A sheet hood, 3 mm thick, covers the lift motor on top of a moving ram. It has a front, a top and a back; please close its left end and the strip of floor there.

Dimensions are from the ram's middle, the hood's front face and its lower edge. The hood is 424 deep and 260 high, and its bends have an inside radius of 3. The front plate ends 270 out at the bottom, slants at 45 degrees to 330 out at 60 high, then goes straight up. The back plate has an opening for cables, which is 240 high from the lower edge and reaches 300 out at this end; so the plate starts there at 30 high, slants from 300 out to 405 out at 135 high, then goes up. The top plate ends 330 out in front and 405 out from 75 back. A guide rail fixed to the ram ends at the floor's height, reaches 236 out, and must stay free.

It carries no load but handling, and keeps chips out. Twenty a year.

Four flat faces close this end: a strip of floor, a 45 degree slope, the side and the slanted front corner. I fold them from one blank of DC01 with three bends. The one remaining edge, where two faces meet after folding, stays an open seam. Four loose plates would have to be held in line while they are welded.

The sheet is 3 thick like the hood, so both take the same welding heat. The cheek fits inside the hood: its edges stop 3 short of the hood's outer faces in front, at the back and on top. Its upper corners are cut off at 45 degrees, to clear the hood's inside bends. The floor's rear edge and the lowest 30 of the slope's lie in the back plate's opening, and stay unwelded.

The floor begins 238 from the ram's middle, 2 clear of the guide rail. That gap is enough because rail and hood don't move against each other. Laser and press brake suit 20 pieces a year.

The model, in CadQuery:

```python
"""Cap cheek left."""

import math
import cadquery as cq

RAIL_HIGH = 38
STOUT = 3
EDGE_BREAK = 0.3  # every cut edge is broken so before coating; it is drawn on the outer plates and panels only
RELIEF_EDGE = 10  # shorter edges lie in the reliefs of bends
RAM_HALF = 198
CAP_HALF, CAP_Y, CAP_Z, CAP_CORNER, CAP_SLOPE = 405, (-1102, -678), (4440, 4700), 75, 135


def size(span):
    return span[1] - span[0]


def plate(plane, points):
    return cq.Workplane(plane).polyline(points).close().extrude(STOUT)


def bend(start, along, toward, length, angle):
    """Bend with inside radius STOUT about an axis from start, leaving its first plate in the direction toward."""
    section = cq.Workplane(cq.Plane(start, along, toward)).moveTo(0, STOUT).rect(length, STOUT, centered=False)
    return section.revolve(angle, (0, 0), (1, 0))


def make_cap_cheek_right():
    """Corner, side, slope and floor, welded into the hood's open end and clear of its bends."""
    deep, high, foot = size(CAP_Y), size(CAP_Z), CAP_HALF - CAP_SLOPE
    near, far, top = STOUT, deep - STOUT, high - STOUT
    root2, root3 = math.sqrt(2), math.sqrt(3)

    # distances from the sharp edges to the flats
    back_45 = 2 * STOUT * math.tan(math.radians(22.5))
    back_60 = 2 * STOUT * math.tan(math.radians(30))
    seam = STOUT * math.tan(math.radians(22.5)) + 0.2
    relief = 1.5 * STOUT  # where two bends meet

    # planes on the outer faces, with their normals into the sheet
    slope_plane = cq.Plane((foot, 0, 0), (1, 0, 1), (-1, 0, 1))
    side_plane = cq.Plane((CAP_HALF, 0, 0), (0, 0, 1), (-1, 0, 0))
    corner_plane = cq.Plane((CAP_HALF - CAP_CORNER, 0, 0), (0, 0, 1), (-1, 1, 0))

    inside = RAM_HALF + RAIL_HIGH + 2
    floor = plate(cq.Plane.XY(), [(inside, near), (foot - back_45, near), (foot - back_45, far), (inside, far)])

    low = CAP_SLOPE - CAP_CORNER  # height at which the corner's lower edge starts
    rise = CAP_SLOPE * root2
    slope_end = rise - back_45
    slope = plate(slope_plane, [
        (back_45, near),
        (root2 * (low + near) - root3 * back_60, near),
        (slope_end, (slope_end + root3 * back_60) / root2 - low),
        (slope_end, far),
        (back_45, far),
    ])

    side = plate(side_plane, [
        (CAP_SLOPE + back_45, CAP_CORNER + seam),
        (top, CAP_CORNER + seam),
        (top, far - STOUT),
        (top - STOUT, far),
        (CAP_SLOPE + back_45, far),
    ])

    # the corner's front edges are broken before it joins its bend
    corner_start, corner_end = near * root2, CAP_CORNER * root2 - seam
    corner_low = low + (corner_start + root3 * back_60) / root2
    corner = (
        plate(corner_plane, [
            (corner_low, corner_start),
            (low + (corner_end + root3 * back_60) / root2, corner_end),
            (top, corner_end),
            (top, (near + STOUT) * root2),
            (top - STOUT, corner_start),
        ])
        .edges("|Z")
        .filter(lambda e: e.Center().y < 2 * STOUT)
        .chamfer(EDGE_BREAK)
    )

    floor_bend = bend((foot - back_45, far, 2 * STOUT), (0, -1, 0), (1, 0, 0), far - near, 45)
    side_bend = bend(slope_plane.toWorldCoords((slope_end, far, 2 * STOUT)),
                     (0, -1, 0), (1, 0, 1), far - CAP_CORNER - relief, 45)
    corner_bend_start = slope_plane.toWorldCoords((
        rise - back_60 / root3 - relief * root2 / root3,
        CAP_CORNER + back_60 * root2 / root3 - relief / root3,
        2 * STOUT,
    ))
    corner_bend = bend(corner_bend_start, (-1, -1, -1), (1, -2, 1),
                       (CAP_CORNER - near) * root3 - relief - back_60 / root2, 60)

    # the broken edges run out over the outer and inner corners of the bend's end
    for depth, way, radius in ((0, 1, 2 * STOUT), (STOUT, -1, STOUT)):
        run_out = 2 * STOUT - math.sqrt(radius**2 - 3 * EDGE_BREAK**2)
        a = corner_plane.toWorldCoords((corner_low + EDGE_BREAK / root2, corner_start + EDGE_BREAK, depth))
        b = corner_plane.toWorldCoords((corner_low, corner_start, depth + way * EDGE_BREAK))
        c = corner_plane.toWorldCoords((corner_low - EDGE_BREAK * root2, corner_start + EDGE_BREAK, run_out))
        outward = (b - a).cross(c - a) * way
        corner_bend = corner_bend.cut(cq.Workplane(cq.Plane(a, b - a, outward)).rect(2, 2).extrude(1))

    cheek = (
        floor.union(floor_bend)
        .union(slope)
        .union(side_bend)
        .union(side)
        .union(corner_bend)
        .union(corner)
    )

    # the rest of the outline, without bends and their reliefs
    bend_lines = cheek.faces("%CYLINDER").edges("%LINE").vals()
    return (
        cheek.edges()
        .filter(lambda e: e.Length() > RELIEF_EDGE and not any(e.isSame(line) for line in bend_lines))
        .filter(lambda e: e.Center().y > 2 * STOUT or e.Center().z < CAP_SLOPE)
        .chamfer(EDGE_BREAK)
    )


result = make_cap_cheek_right().mirror("YZ")
```
